- Straight main member of a suspension wishbone on a 160 kg skid-steered robot. It ties the wheel's upright to the hull.
- Datum: centre of the inner pivot. The outer pivot's centre is 196 mm away on the member's own line.
- Both pivots are bought rod ends. Their M10 studs point at each other, threaded from 19 to 48 mm from the ball's centre, each with a 5 mm jam nut.
- A 16 mm round steel brace meets the member square from one side, 130 mm from the datum. Its flat end stands 7 mm off the centre line. Its other end leads to a second pivot on the hull, 118 mm beside the datum.
- Along the member: 1.5 kN either way. Across it, toward the brace or away: 240 N at the outer pivot. Allow double for kerb knocks.
- Outdoors, with mud and stones.
- 16 a year.

The brace has to join permanently and carry bending, so I want a steel that welds without fuss: S355, turned from 20 mm bright bar and powder coated after welding.

The bar is 132 mm long, which puts each end 32 mm from its ball. The stud then reaches 16 mm into the bar, 1.6 diameters, and 8 mm of thread stays free beside the jam nut. The M10 threads are 19 deep, so the stud doesn't bottom, and can go 3 mm further in when the length is set. They are tapped after welding, which could otherwise distort them.

At the brace I mill a flat 3 mm deep and 22 long. The 16 mm rod gets a square seat, with 3 mm at each end for the weld.

The flat is also the weakest place. Outboard of the brace the side load bends the bar with 240 N x 66 mm = 16 N m. Inboard it's at most 240 N x 130 mm = 31 N m, if the pivot at the datum takes all of the sideways push and the brace's pivot none. On a section modulus of about 616 mm³ that gives 51 MPa. The two hull pivots also have to stop the side load from swinging the wishbone round, which puts 240 N x 196 / 118 = 0.4 kN along the bar inboard of the brace. With the 1.5 kN along the member that adds 7. A kerb knock doubles the sum to about 115, against a yield of 345 at this thickness.

The model, in build123d:

```python
"""Wishbone leg. z runs along the bar from its inner end, which lies 32 mm from the inner pivot's centre, toward the outer pivot; the brace comes from +y."""

import math
from dataclasses import dataclass
from build123d import *

LINK = 196
ROD_START = 32
LEG_D = 20
LEG_FLAT = 7
BOW_AT = 130
FINE = 0.75
RELIEF = 1.5
X, Y, Z = Vector(1, 0, 0), Vector(0, 1, 0), Vector(0, 0, 1)
CUT = Mode.SUBTRACT
FLIP = Rot(180, 0, 0)
PITCH = {2: 0.4, 2.5: 0.45, 3: 0.5, 4: 0.7, 5: 0.8, 6: 1, 8: 1.25, 10: 1.5}


@dataclass
class Holes:
    """Like holes; each runs along -z of its place."""
    places: list
    d: float
    depth: float
    tap: float = 0
    tap_depth: float = 0
    sink: float = 0
    counterbore: tuple = (0, 0)
    end: str = "through"  # or "point", "flat"
    ream: bool = False

    def seats(self):
        return [p * Pos(0, 0, -self.counterbore[1]) for p in self.places]


def tapped(places, m, depth, blind=False):
    return Holes(places, round(m - PITCH[m], 2), depth + blind * 2 * PITCH[m], m, depth, end="point" if blind else "through")


def drill(holes):
    for h in holes:
        r, (wide, sunk) = h.d / 2, h.counterbore
        mouth = ([(h.sink / 2 + 0.2, 0.2), (r, r - h.sink / 2)] if h.sink else [(wide / 2, 0), (wide / 2, -sunk), (r, -sunk)] if wide
                 else [(h.tap / 2, 0), (h.tap / 2, -h.tap_depth), (r, -h.tap_depth)] if h.tap else [(r, 0)])
        wall = mouth[:-1] if h.tap_depth == h.depth else [*mouth, (r, -h.depth)]
        section = Plane.XZ * outline((0, wall[0][1]), *wall, (0, -h.depth - (h.end == "point") * r / math.tan(math.radians(59))))
        with Locations(*h.places):
            add(Solid.revolve(section, 360, Axis.Z), mode=CUT)


def outline(*corners):
    """A face through corners (u, v) or (u, v, radius)."""
    spots, ends = [Vector(*c[:2]) for c in corners], []
    for k, (corner, at) in enumerate(zip(corners, spots)):
        if len(corner) == 2:
            ends.append((at, None, at))
            continue
        a, b = (spots[k - 1] - at).normalized(), (spots[(k + 1) % len(spots)] - at).normalized()
        half = math.acos(a.dot(b)) / 2
        ends.append((at + a * corner[2] / math.tan(half), at + (a + b).normalized() * corner[2] * (1 / math.sin(half) - 1), at + b * corner[2] / math.tan(half)))
    return closed(ends)


def closed(arcs):
    edges = []
    for (start, middle, end), following in zip(arcs, arcs[1:] + arcs[:1]):
        if middle is not None:
            edges.append(Edge.make_three_point_arc(start, middle, end))
        if (following[0] - end).length > 1e-6:
            edges.append(Edge.make_line(end, following[0]))
    return Face(Wire(edges))


PLANES = {"x": (Plane.YZ, X), "y": (Plane.XZ, Y), "z": (Plane.XY, Z)}


def pad(sketch, axis, start, end, mode=Mode.ADD):
    """Extrudes a sketch along an axis; its u and v are the other two, in the order x, y, z."""
    plane, way = PLANES[axis]
    extrude(Pos(way * start) * (plane * sketch), amount=end - start, dir=way, mode=mode)


def rectangle(u0, u1, v0, v1, r=0):
    return outline(*[(u, v, r) if r else (u, v) for u, v in ((u0, v0), (u1, v0), (u1, v1), (u0, v1))])


def centred(length, width, r=0):
    return rectangle(-length / 2, length / 2, -width / 2, width / 2, r)


@dataclass
class Turned:
    """A round piece along z. From start, outside and inside list (diameter, z where it ends). Threads: (male, diameter, from the open end, to)."""
    start: float
    outside: list
    inside: list = ()
    threads: list = ()
    edge: float = 0.4  # lead-in chamfer
    pitch: float = FINE

    def side(self, steps, sign):
        """The corners (r, z) of the outside (sign 1) or the inside (-1), with their chamfers."""
        corners, z0 = [], self.start
        reliefs = [k for k in range(1, len(steps) - 1) if sign * steps[k][0] < min(sign * steps[k - 1][0], sign * steps[k + 1][0]) and steps[k][1] - steps[k - 1][1] <= RELIEF]
        for k, (d, z1) in enumerate(steps):
            r = d / 2
            c0, c1 = (0 if n in reliefs else min(self.edge, max(sign * (d - steps[n][0]) / 2, 0)) if 0 <= n < len(steps) else self.edge for n in (k - 1, k + 1))
            corners += ([(r - sign * c0, z0)] if c0 else []) + [(r, z0 + c0), (r, z1 - c1)] + ([(r - sign * c1, z1)] if c1 else [])
            z0 = z1
        return [p for p, q in zip(corners, [(-1, 0)] + corners) if math.dist(p, q) > 1e-6]

    def sketch(self):
        inner = self.side(self.inside, -1) or [(0, self.start), (0, self.outside[-1][1])]
        return Plane.XZ * outline(*self.side(self.outside, 1), *inner[::-1])


ROD_L = LINK - 2 * ROD_START
WISHBONE_LEG = Turned(0, [(LEG_D, ROD_L)], edge=1)
ROD_HOLES = [tapped([FLIP, Pos(0, 0, ROD_L)], 10, 19, blind=True)]

with BuildPart() as leg:
    revolve(WISHBONE_LEG.sketch(), Axis.Z)
    pad(Pos(0, BOW_AT - ROD_START) * centred(LEG_D, 22), "y", LEG_FLAT, LEG_D, CUT)  # seat of the brace
    drill(ROD_HOLES)

result = leg.part
```
